The upper spray blowers hang beside their masts, each on two M6 through bolts. Between the steel mounting plate and the nylon blower box is a gap of 30 mm, and something must fill it at each bolt. We fit four to a robot, 80 a year.

On the plate's side, the bolt passes a 6.6 mm hole. On the box's side, it runs through a metal sleeve, 10 mm outside and 7 mm inside, which ends flush with the nylon. The clamp force must go into that sleeve, not into the plastic.

Assume 9 kN of bolt tension. The blower with its box weighs about 1.5 kg and shakes as the robot crosses rough ground. The place is open to rain and chemical mist.

A plain length of tube does this job. I use 6061-T6, 12 mm outside and 7 mm inside, sawn to 30 mm and tumbled to take off the burrs.

The 7 mm bore lets an M6 bolt through easily and matches the sleeve in the box, so metal meets metal over the sleeve's whole end. The 12 mm outside covers that end's outer edge even when the spacer sits a little off centre.

The section is π/4 × (12² − 7²) = 75 mm². Under 9 kN it carries 121 MPa, and 225 MPa where the smaller sleeve bears on its end. Both stay below the alloy's yield of about 275 MPa.

Anodised aluminium stands up to rain. The length needs no machining beyond the saw cut, because it only sets where the box hangs and no running fit depends on it.

The model, in CadQuery:

```python
"""Box spacer."""

import cadquery as cq

MAST = 30


def sleeve(outside, inside, length):
    return cq.Workplane("XY").circle(outside / 2).circle(inside / 2).extrude(length)


BOX_SPACER = (12, 7, MAST)

result = sleeve(*BOX_SPACER)
```
